Pressed by a finger about 20 mm in front of its hinge, this lever lifts a cork off the drain of a cornet's slide crook; a spring closes it with 66 N·mm, rising to 103 N·mm when it is open by 14 degrees, where it must stop. With the hinge axis as datum, it carries a soldered hinge tube of 4 mm outside between cheeks 12 mm apart, and a cork cup 9.2 mm across and 1.8 mm deep whose back is centred 14.4 mm behind and 7.7 mm below, its axis leaning back 41 degrees; a fixed floor lies 6.8 mm below and reaches 6 mm forward. The spring's coil starts 1.3 mm beside the lever's middle plane and its 1 mm wire presses up under the handle 9.2 mm forward and 1.8 mm up; it is wet, silver plated, and needed 3,000 times a year.

Handle, arm and stop lie at odd angles to each other, so I cast them as one piece by the lost-wax process, in brass, and drill only the hinge.

The arm is a flat web 2.4 mm thick, which clears the spring's coil by 0.1 mm. Its eye is 6.4 mm across with a 4.05 mm hole for the hinge tube. At the eye, 103 N·mm over a section modulus of 12 mm³ is about 9 MPa.

At the back, the web fits over half the cup's back and down its near side, so the cup finds its place for soldering. A heel with a 1.6 mm end radius reaches down from the eye and meets the floor at exactly 14 degrees.

The handle is an oval leaf, 8 mm wide and 1.4 mm thick, that ends 22.4 mm from the hinge. The web runs on beneath it as a rib, and the spring bears on its underside beside that rib.

The part in CadQuery (millimetres):

```python
"""Third key lever."""

import math

import cadquery as cq

TUBE = 12.7
PLAY = 0.05  # of slides and soldered laps, on diameter
CROOK_R = 10
HINGE_H = 8
KEY_FLOOR = -6.8
KEY_OPEN = 14
HEEL_X = 4.4
HEEL_W = 3.2
WEB, PADDLE_T, PADDLE_W, PADDLE_AT = 2.4, 1.4, 8, (9, 3.7)
HUB_D = 4
NIPPLE_H = 2.2
CORK_T = 3
KEY_CUP_D = 9.2
KEY_CUP_H = 1.8
KEY_CUP_FLOOR = 0.8
CORK_SEAT = NIPPLE_H - 0.35
CUP_BACK = CORK_SEAT + CORK_T + KEY_CUP_FLOOR
THIRD_KEY = (CROOK_R + TUBE / 2, 36, 77, (22.5, -4))


def turned(x, y, angle):
    """The point turned about the origin, in degrees."""
    a = math.radians(angle)
    return x * math.cos(a) - y * math.sin(a), x * math.sin(a) + y * math.cos(a)


def from_hinge(x, y, angle):
    """A point above the tube's crest, turned about the crook's centre, seen from the hinge."""
    px, py = turned(x, crest + y, angle)
    return px, py - crest - HINGE_H


key = THIRD_KEY

crest, drain, hinge, tip = key
at = lambda x, y: from_hinge(x, y, hinge - drain)
midway = lambda y: from_hinge(0, y, (hinge - drain) / 2)
under = lambda x, y: (x, y - PADDLE_T)
heel = turned(HEEL_X, KEY_FLOOR + HEEL_W / 2, KEY_OPEN)
side = KEY_CUP_D / 2 + 0.05

spine = cq.Edge.makeSpline([cq.Vector(*p) for p in ((0, 4.4), PADDLE_AT, tip)])


def below_spine(t, drop):
    p = spine.positionAt(t)
    return p.x, p.y - drop


handle = (
    cq.Workplane("XY")
    .moveTo(0, 4.4)
    .spline([PADDLE_AT, tip], includeCurrent=True)
    .lineTo(*under(*tip))
    .spline([under(*PADDLE_AT), under(0, 4.4)], includeCurrent=True)
    .close()
    .extrude(PADDLE_W, both=True)
)
outline = (
    cq.Workplane("XZ")
    .center((tip[0] + 4.5) / 2, 0)
    .ellipse((tip[0] - 4.7) / 2, PADDLE_W / 2)
    .extrude(20, both=True)
)
paddle = handle.intersect(outline)

back = [
    at(0, CUP_BACK + 1.1),
    midway(10.7),
    (0, 4.2),
    below_spine(0.3, 0.15),
    below_spine(0.55, 0.15),
    below_spine(0.85, 0.7),
]
web = (
    cq.Workplane("XY")
    .moveTo(*back[0])
    .spline(back[1:], includeCurrent=True)
    .threePointArc((PADDLE_AT[0], 0.2), (3.5, -1))
    .lineTo(-2.5, 0)
    .threePointArc(midway(7.4), at(side, CUP_BACK - KEY_CUP_H))
    .lineTo(*at(side, CUP_BACK))
    .lineTo(*at(0, CUP_BACK))
    .close()
    .extrude(WEB / 2, both=True)
)
hub = cq.Workplane("XY").circle(3.2).extrude(WEB / 2, both=True)
heel_arm = (
    cq.Workplane("XY")
    .moveTo(heel[0] / 2, heel[1] / 2)
    .slot2D(math.hypot(*heel) + HEEL_W, HEEL_W, math.degrees(math.atan2(heel[1], heel[0])))
    .extrude(WEB / 2, both=True)
)
bore = cq.Workplane("XY").circle((HUB_D + PLAY) / 2).extrude(WEB / 2, both=True)

result = web.union(hub).union(heel_arm).union(paddle).cut(bore)
```
